A servo motor stands upright in a round well in a robot's forearm, and most of it rises out of the top. The gap round it must be closed against cardboard dust and dropped screws.

- The well's bore is 152 mm. Its flat rim is 178 mm across, with four M4 threads on a 165 mm circle, at 45° to the motor's sides.
- The motor is 110 mm square, with a notch 18 mm deep at each corner, and is centred in the well.
- Higher up, its power socket stands out to 73 mm from the axis.
- The cover goes on after the motor is screwed down, and comes off without disturbing it.
- No load but its own weight. 100 robots a year.

A one-piece ring that fits the motor closely can't pass its power socket: that stands out to 73 mm, and the opening ends at 56 mm. So the cover is split into two equal halves, which slide in from opposite sides.

Each half is a flat piece of 3.04 mm aluminium 5052, laser-cut and powder-coated. The cutter follows the motor's notched outline at no extra effort, with 1 mm of clearance all round. The notches matter, because a plain square opening would leave four holes at the corners.

Outside, the pair makes a circle of 180 mm, 1 mm over the rim. Two 4.5 mm holes per half meet the M4 threads. Between the halves 0.5 mm is left free, so that they never jam against each other before the screws line up. Both halves are the same part, turned round.

The bare pair would stop dropped screws but not dust, which would get in through the 1 mm gap round the motor, about 430 mm long, and the two 0.5 mm slits between the halves. So once the screws are tight, all of these are filled with a bead of neutral-cure silicone. A knife cuts it when the cover has to come off, and a fresh bead is laid when the cover goes back on.

The model, in CadQuery:

```python
"""Motor collar. One of two halves that close the well round the elbow motor. Silicone fills the gaps once they are screwed down."""

from math import cos, radians, sin
import cadquery as cq

STOUT_SHEET = 3.04
CLEAR = {3: 3.4, 4: 4.5, 5: 5.5, 6: 6.6, 8: 9, 10: 11, 12: 13.5, 16: 17.5, 20: 22}
MOTOR_FRAME = 110
WELL = (0, 152, 178, 165)


def polar(radius, angle):
    return radius * cos(radians(angle)), radius * sin(radians(angle))


def ring(diameter, count, start=None, x=0):
    """A bolt circle; its holes straddle the axes unless a start angle is given."""
    points = (polar(diameter / 2, (180 / count if start is None else start) + 360 * k / count) for k in range(count))
    return [(x + a, b) for a, b in points]


def corners(length, width, x=0, y=0):
    return [(x + a * length / 2, y + b * width / 2) for a in (-1, 1) for b in (-1, 1)]


def hatch_holes(opening):
    return ring(opening[3], 4, x=opening[0])


def motor_section(depth, grow=0):
    """The corners are relieved for the flange screws."""
    reliefs = (
        cq.Workplane("XY")
        .pushPoints(corners(MOTOR_FRAME, MOTOR_FRAME))
        .rect(36 - 2 * grow, 36 - 2 * grow)
        .extrude(depth)
        .edges("|Z")
        .fillet(9 - grow)
    )
    return (
        cq.Workplane("XY")
        .rect(MOTOR_FRAME + 2 * grow, MOTOR_FRAME + 2 * grow)
        .extrude(depth)
        .cut(reliefs)
    )


half = cq.Workplane("XY", origin=(0.25, 0, 0)).box(WELL[2], 2 * WELL[2], STOUT_SHEET, centered=(False, True, False))

collar = (
    cq.Workplane("XY")
    .circle(WELL[2] / 2 + 1)
    .extrude(STOUT_SHEET)
    .cut(motor_section(STOUT_SHEET, 1))
    .intersect(half)
    .faces(">Z")
    .workplane(origin=(0, 0, 0))
    .pushPoints([p for p in hatch_holes(WELL) if p[0] > 0])
    .hole(CLEAR[4])
)

result = collar
```
